Inside a carabiner's hollow gate, a coil spring has to press on the frame beside the hinge so that the gate swings shut. This part carries the push from spring to frame. Sizes in mm from the hinge axis, with the gate shut.
- Spring: 4.5 outside, 2.7 inside, in a 4.7 bore along the gate; its end lies at 7.3.
- Seat in the frame: a round hollow of 0.8 radius, centred 3 inward of the gate's axis and 1.4 along it.
- The gate's hinge slot is 3.3 wide.
- As the gate opens by 43°, the part moves 2.3 into the bore and rocks by 16°.
- Force: 42 N shut, 65 N open.
- It stays in place by the spring's pressure alone, in wet and grit, for 10,000 openings.
- One per clip, 100,000 a year.

The spring's end lies on the gate's axis and the seat 3 mm beside it, so the part is a small kinked strut. I stamp it from 0.6 mm stainless 301 spring strip and tumble it.

A stem enters the spring and keeps the two together. It is 3 mm long and tapers from 2.4 to 1.2 mm, so that it can rock by 16° inside the coils. Shoulders 4 mm wide carry the spring's end and stay clear of the 4.7 mm bore.

Below them the strip bends by 36° toward the seat. The leg is 2.4 mm wide, to pass through the hinge slot, and the two edges of its square-cut toe lie on the hollow's 0.8 mm radius, so it rocks about the hollow's centre.

The kink stands at most 0.8 mm off the line of thrust. With 66 N along that line, bending there is 66 × 0.8 / 0.144 mm³ = 370 MPa, which is modest for spring strip.

The part in CadQuery (millimetres):

```python
"""Pusher."""

from math import cos, radians, sin, sqrt, tan
import cadquery as cq

GATE_D = 7
BORE_END = 24.2
SEAT = (3, 1.4)
SEAT_R = 0.8
SPRING_FROM = 7.3
PUSHER_T, PUSHER_W, PUSHER_ANGLE, PUSHER_BEND_R = 0.6, 2.4, 36, 2.4
PUSHER_STEM_L, PUSHER_STEM_TIP, PUSHER_SHOULDER_W, PUSHER_SHOULDER_L = 3, 1.2, 4, 0.9
PUSHER_KINK = SEAT[1] + SEAT[0] / tan(radians(PUSHER_ANGLE))
PUSHER_LEG = SEAT[0] / sin(radians(PUSHER_ANGLE)) + sqrt(SEAT_R**2 - PUSHER_T**2 / 4)


def pusher_outline(toe):
    """The whole outline as seen along X, up one side from the toe and down the other: the leg, a shoulder under the spring, and the stem, which tapers so that it can rock in the spring."""
    leg, shoulder, back = PUSHER_W / 2, PUSHER_SHOULDER_W / 2, SPRING_FROM - PUSHER_SHOULDER_L
    half = [(leg, toe), (leg, back), (shoulder, back), (shoulder, SPRING_FROM), (leg, SPRING_FROM), (PUSHER_STEM_TIP / 2, SPRING_FROM + PUSHER_STEM_L)]
    return half + [(-x, y) for x, y in half[::-1]]


# The bent strip, seen from the side
angle = radians(PUSHER_ANGLE)
side = PUSHER_T / 2
toe_x, toe_z = PUSHER_LEG * sin(angle), PUSHER_KINK - PUSHER_LEG * cos(angle)
miter = side * tan(angle / 2)

strip = (
    cq.Workplane("XZ", origin=(0, PUSHER_SHOULDER_W, 0))
    .polyline([
        (toe_x - side * cos(angle), toe_z - side * sin(angle)),
        (-side, PUSHER_KINK - miter),
        (-side, BORE_END),
        (side, BORE_END),
        (side, PUSHER_KINK + miter),
        (toe_x + side * cos(angle), toe_z + side * sin(angle)),
    ])
    .close()
    .extrude(2 * PUSHER_SHOULDER_W)
    .edges(cq.selectors.NearestToPointSelector((-side, 0, PUSHER_KINK - miter)))
    .fillet(PUSHER_BEND_R + PUSHER_T)
    .edges(cq.selectors.NearestToPointSelector((side, 0, PUSHER_KINK + miter)))
    .fillet(PUSHER_BEND_R)
)

# The outline as seen along X, which cuts the bent strip to width; it isn't the flat blank
outline = (
    cq.Workplane("YZ", origin=(-GATE_D, 0, 0))
    .polyline(pusher_outline(0))
    .close()
    .extrude(2 * GATE_D)
    .edges("|X")
    .fillet(PUSHER_T / 2)
)

result = strip.intersect(outline)
```
